- Closes the spring bore in a prosthetic hand's thumb bracket, and carries the magnet by which a fixed sensor reads the thumb's position.
- Datum: the shoulder in the bracket's bore, z = 0.
- Above the shoulder the bore is 4.5 mm in diameter and opens at the bracket's top, z = 3.9.
- Below it the bore is 4.2 mm. A spring of 4 mm outside diameter stands in it on the detent ball, and pushes up with 35 N at both ends of the thumb's swing and with 42 N between them.
- Magnet: 3 mm in diameter, 2 mm thick; it faces upward and is bonded in.
- A fixed lug passes 0.1 mm above the bracket's top as the thumb swings.
- The bracket is aluminium 7075-T6, and the wall round the bore is 1.15 mm at its thinnest. The plug stays in for life.
- 600 a year.

Nothing may stand above z = 3.9, because the lug passes 0.1 mm over it. That rules out a screw head or a clip, so the plug is a plain press fit: 4.52 mm in the 4.5 mm bore, pressed in until it is flush at the top. A 4.54 mm plug would be too tight: 0.04 mm of interference strains the aluminium round the bore to about 640 MPa, and it yields at about 500. Half the interference halves the stress to 320 MPa, and the solid lower end alone still grips with over 200 N. The plug is turned to s6, and the bracket's designer is asked to ream the bore to H7. That keeps the interference between 0.007 and 0.027 mm: the stress stays under 440 MPa, and the lower end grips with about 80 N or more against the spring's 42 N.

It is turned from stainless 303. An ordinary steel plug would draw the magnet's field into itself, and this grade is nearly non-magnetic.

The pocket is 3.1 mm in diameter and 2.1 mm deep, which puts the magnet's face 0.1 mm under the surface and leaves room for adhesive. Below it a 1.8 mm floor carries the spring's 42 N, and the wall round the magnet is 0.7 mm. Both edges have a 0.2 mm chamfer, so the plug starts straight in the bore.

The part in CadQuery (millimetres):

```python
"""Detent plug. It shuts ball and spring into the bracket, and carries the magnet"""

import cadquery as cq

PRESS = 0.02
BRACKET_Z = (25.6, 46.4)
DETENT_BALL_D = 4
DETENT_HOLE_TOP = 42.5
MAGNET = (3, 2)
PLUG_D = DETENT_BALL_D + 0.5
MAGNET_HOLE = [size + 0.1 for size in MAGNET]

PLUG_L = BRACKET_Z[1] - DETENT_HOLE_TOP

plug = (
    cq.Workplane("XY")
    .circle((PLUG_D + PRESS) / 2)  # s6 in an H7 bore; twice the interference would make the bracket yield
    .extrude(PLUG_L)
    .faces("<Z or >Z")
    .edges()
    .chamfer(0.2)
    .faces(">Z")
    .workplane(origin=(0, 0, PLUG_L))
    .hole(MAGNET_HOLE[0], MAGNET_HOLE[1])
)

result = plug
```
